Inside a sealed measuring camera, a small imager must stand at a fixed place and return to it after service. It needs a bracket.

1. Datum: the housing's floor below the imager's centre. y is the way it looks, z up.
2. The imager is a body 29 × 29 mm and 30 mm long, from y = -15 to 15, with its axis at x = 0, z = 20.5. Its fixing face is at x = 14.5, with M3 threads 5 mm deep at (y, z) = (-8, 10.5), (-8, 30.5) and (5, 20.5).
3. A 30 mm diameter lens begins at y = 15.
4. The floor has M3 threads at x = ±26, y = 0, and 3 mm dowels at x = ±26, y = 9, standing 5 mm high.
5. Imager and lens weigh 120 g.
6. Stray light from the laser must not be reflected.
7. Ten a year.

The fixing face is on the imager's side, so the bracket is an angle: a 64 × 29.5 × 6 mm base with a 5 mm wall rising from it at x = 14.5.

The base's top is at z = 6, just where the imager's underside lies. The lens reaches down to z = 5.5 and out to x = 15, so base and wall both have to end short of y = 15, where the lens begins. Ending level with the imager would leave no gap: a bracket that stands 0.1 mm proud of the imager keeps the lens from seating. So the front faces of base and wall lie 0.5 mm back, at y = 14.5.

One dowel fits a round hole and the other a slot 2 mm longer than the pin. Together they fix place and angle without fighting over the distance between them. The 6 mm base covers the 5 mm dowels.

The wall's three holes are countersunk from behind, so the screw heads lie flush.

Wall and base are milled from one block of 6061-T6, which keeps them square. That takes three set-ups. The bracket is anodised black against reflections.

CAD program (build123d, mm):

```python
"""Imager bracket."""

from build123d import *

CLEAR = {3: 3.4, 4: 4.5, 5: 5.5, 6: 6.6, 8: 9, 10: 11, 12: 13.5}  # ISO 273, medium
COUNTERSINK = 2.24  # ISO 10642 head, in diameters
OPTICS_DOWEL = (3, 10)
DOWEL_FIT, DOWEL_SLOT = 0.02, 2  # so much tight in one piece and free in the other; a slot is so much longer than its pin
HOUSING_FLOOR = 9
OPTICS_Z = 29.5
IMAGER = (29, 30)
IMAGER_SCREWS = [(-10, -8), (10, -8), (0, 5)]
LENS_GAP = 0.5  # base and wall end so far behind the lens, which overlaps them both
IMAGER_BRACKET = (64, IMAGER[1] - LENS_GAP, OPTICS_Z - IMAGER[0] / 2 - HOUSING_FLOOR)  # its base
IMAGER_WALL = 5  # takes the imager's foot, so that the sensor's long rows lie along the laser line
IMAGER_BRACKET_SCREWS, IMAGER_PIN_Y = 52, 9
UP_FROM = (Align.CENTER, Align.CENTER, Align.MIN)
SIDES = (1, -1)


def at(origin, z=(0, 0, 1), x=None):
    """A place: where the piece's origin lies, and where its z and x point."""
    return Location(Plane(origin, x_dir=x, z_dir=z))


def dowel_slot(dowel, spot, longer=DOWEL_SLOT):
    """The sketch of a slot along x, in which a dowel is free."""
    with BuildSketch() as slot:
        with Locations(spot):
            SlotCenterToCenter(longer, dowel[0] + DOWEL_FIT)
    return slot.sketch


IMAGER_WALL_BACK = IMAGER[0] / 2 + IMAGER_WALL
IMAGER_WALL_HOLES = [(IMAGER_WALL_BACK, y, OPTICS_Z - HOUSING_FLOOR + x) for x, y in IMAGER_SCREWS]
IMAGER_PINS = [(s * IMAGER_BRACKET_SCREWS / 2, IMAGER_PIN_Y) for s in SIDES]

_, deep, base = IMAGER_BRACKET
with BuildPart() as bracket:
    with Locations((0, -LENS_GAP / 2, 0)):
        Box(*IMAGER_BRACKET, align=UP_FROM)
    with Locations((IMAGER_WALL_BACK, -LENS_GAP / 2, base)):
        Box(IMAGER_WALL, deep, IMAGER[0], align=(Align.MAX, Align.CENTER, Align.MIN))
    with Locations(*[(s * IMAGER_BRACKET_SCREWS / 2, 0, base) for s in SIDES]):
        Hole(CLEAR[3] / 2)
    with Locations((*IMAGER_PINS[0], base)):
        Hole((OPTICS_DOWEL[0] + DOWEL_FIT) / 2)
    extrude(dowel_slot(OPTICS_DOWEL, IMAGER_PINS[1]), amount=base, mode=Mode.SUBTRACT)
    with Locations(*[at(hole, (1, 0, 0)) for hole in IMAGER_WALL_HOLES]):
        CounterSinkHole(CLEAR[3] / 2, 3 * COUNTERSINK / 2, IMAGER_WALL, 90)

result = bracket.part
```
